At the tip of a robot's gripper, a small wheel presses a rubber sealing strip into an aluminium profile.

It turns on a fixed steel shoulder screw, 4 mm in diameter, in a slot 6 mm wide between two plastic finger tips. Taking the screw's axis as datum, the tips end 4 mm below it. The strip comes down a chute on one side, 25° off upright; the line of its near face passes 11.6 mm from the axis, and it should run onto the wheel without a gap. The profile is 7 mm wide between its lips, and the wheel has to push the strip 3 mm deep without touching them. The finger tips must stay at least 4 mm clear of the profile's top.

The push is 40 N at a travel of 200 mm/s. Nobody will oil it, and it must not mark the rubber. 5,000 a year.

It has to run dry on steel, so I mould it in acetal, which needs neither oil nor a separate bush. The bore is 4.1 mm and the width 5.6 mm. At 40 N that is 40 / (4 x 5.6) = 1.8 MPa, sliding at 0.03 m/s, which is modest for acetal.

The diameter is 24 mm. The rim then stands 8 mm below the finger tips: 3 mm to go into the profile and 5 mm of clearance above it. On the chute's side the rim reaches 0.4 mm past the line of the strip's near face, so the strip runs straight onto the wheel.

The tread is a flat 1.3 mm wide with rounded edges, and the sides slope out to full width within 5 mm of the rim. At 3 mm deep the wheel is 4.2 mm wide, so it clears the 7 mm opening by 1.4 mm per side. The full width is kept near the bore, where it guides the wheel in its slot with 0.2 mm per side. The mould parts round the middle of the tread.

A plain tread, 2 mm wide, would mark the rubber with its two sharp edges, so both have a radius of 0.5 mm, which leaves the 1.3 mm of flat. The mould's seam would mark it too, as it rolls along the strip, so it is taken off flush on every wheel.

The part in CadQuery (millimetres):

```python
"""Roller. The screw's axis, level in use, is drawn upright along z; the origin is at the middle of the wheel's width."""

import cadquery as cq


class ROLLER:
    """The named sizes of the wheel."""

    r = 12
    wide = 5.6
    bore = 4


BOND = 0.1  # added to the diameter of the bore, so that the wheel turns freely on its screw

half = ROLLER.wide / 2

# The tread's edges are rounded to spare the rubber; the mould's seam between them is taken off flush
section = (
    cq.Sketch()
    .polygon(
        [
            ((ROLLER.bore + BOND) / 2, -half),
            (ROLLER.r - 5, -half),
            (ROLLER.r, -1),
            (ROLLER.r, 1),
            (ROLLER.r - 5, half),
            ((ROLLER.bore + BOND) / 2, half),
            ((ROLLER.bore + BOND) / 2, -half),
        ]
    )
    .vertices(">X")
    .fillet(0.5)
)
wheel = cq.Workplane("XZ").placeSketch(section).revolve(360, (0, 0, 0), (0, 1, 0))

result = wheel
```
